This pin carries line or neutral from a power outlet into a mains cable. Two go into each plug, so 2,000,000 are needed a year. Distances run from the front face of the insulating wall that holds it.

- In front: a blade 2 × 4 mm in section that reaches 12 mm forward and enters sprung jaws without catching.
- The wall is 3 mm thick, and a hub on its back carries the plastic round the pin on to 5.2 mm; the crimp must lie behind that. Inside the wall the pin must stay within a 5.2 mm circle, because the earth pin's centre is only 8.1 mm away.
- Behind: a copper conductor of 24 strands of 0.2 mm, about 1.2 mm across when loose, in insulation of 2.35 mm. The joint must end within 11 mm.
- Load: 10 A continuously, and 20 N of push or pull along the pin. It must not turn or slide in the wall.
- Air indoors; the pin may reach 70 °C.

The blade is fixed at 2 × 4 mm, which is 7.9 mm² with its rounded edges. A 3.2 mm wire has 8.0 mm², so I cold head the pin from C260 brass wire: the blade is pressed flat and the rear stays round. At two million a year that saves the chips of turning. Nickel plating keeps the contact face clean.

A conical point, 1 mm across at its end, opens the jaws. In the wall, a 4.8 mm collar 1 mm thick begins 1.2 mm behind the front face. It offers about 10 mm² on each side, so 20 N presses on the plastic with 2 MPa. The flat blade just ahead of it stops the pin from turning.

The rear is a barrel that ends at 9 mm. Its 1.5 mm bore is 3.5 mm deep, and a funnel opening to 2.35 mm gathers the strands. The barrel is then crimped to a hexagon 2.8 mm across flats, which packs the strands to about 0.9 mm.

The model, in CadQuery:

```python
"""Power pin, shown after crimping. x runs rearward from the plug's mating face; the front face of the insulating wall is at x = 17 (RECESS_L)."""

import math
import cadquery as cq

PIN_T = 2
PIN_H = 4
PIN_REACH = 12
RECESS_L = 17
CORE_D = 2.35
WIRE_D = 0.9  # 24 strands of 0.2 as the crimps squeeze them, to 84% of their copper; 1.2 loose
PIN_R, TIP_D, TIP_L, POINT_D = 0.3, 1, 1.2, 4.5  # the point is a cone that runs out past the blade's corners
COLLAR_X, COLLAR_D, COLLAR_L = 18.2, 4.8, 1
BARREL_D, PIN_END, BORE_D, BORE_L, FUNNEL_L, CRIMP_AF = 3.2, 26, 1.5, 3.5, 0.7, 2.8


def across(x):
    return cq.Workplane("YZ", origin=(x, 0, 0))


def pin_profile(reach):
    """(radius, x) of a pin as headed, from its tip round to the floor of its crimp bore."""
    tip, blade_r, barrel_x = RECESS_L - reach, POINT_D / 2, COLLAR_X + COLLAR_L
    return [(0, tip), (TIP_D / 2, tip), (blade_r, tip + TIP_L), (blade_r, COLLAR_X), (COLLAR_D / 2, COLLAR_X), (COLLAR_D / 2, barrel_x),
            (BARREL_D / 2, barrel_x), (BARREL_D / 2, PIN_END), (CORE_D / 2, PIN_END), (BORE_D / 2, PIN_END - FUNNEL_L),
            (BORE_D / 2, PIN_END - BORE_L), (0, PIN_END - BORE_L)]


def pin(reach, crimped=True):
    """An IEC 60320 blade of 2 x 4 with a collar, and a crimp barrel whose funnel gathers the strands."""
    part = (
        cq.Workplane("XY")
        .polyline([(x, r) for r, x in pin_profile(reach)])
        .close()
        .revolve(360, (0, 0, 0), (1, 0, 0))
    )
    blade = across(0).rect(PIN_T, PIN_H).extrude(COLLAR_X).edges("|X").fillet(PIN_R)
    part = part.cut(across(0).circle(COLLAR_D).extrude(COLLAR_X).cut(blade))
    if crimped:
        crimp_l = BORE_L - FUNNEL_L
        part = part.cut(across(PIN_END - BORE_L).circle(BARREL_D).extrude(crimp_l))
        part = part.union(
            across(PIN_END - BORE_L)
            .polygon(6, CRIMP_AF / math.cos(math.pi / 6))
            .circle(WIRE_D / 2)
            .extrude(crimp_l)
        )
    return part


def make_power_pin(crimped=True):
    return pin(PIN_REACH, crimped)


result = make_power_pin()
```
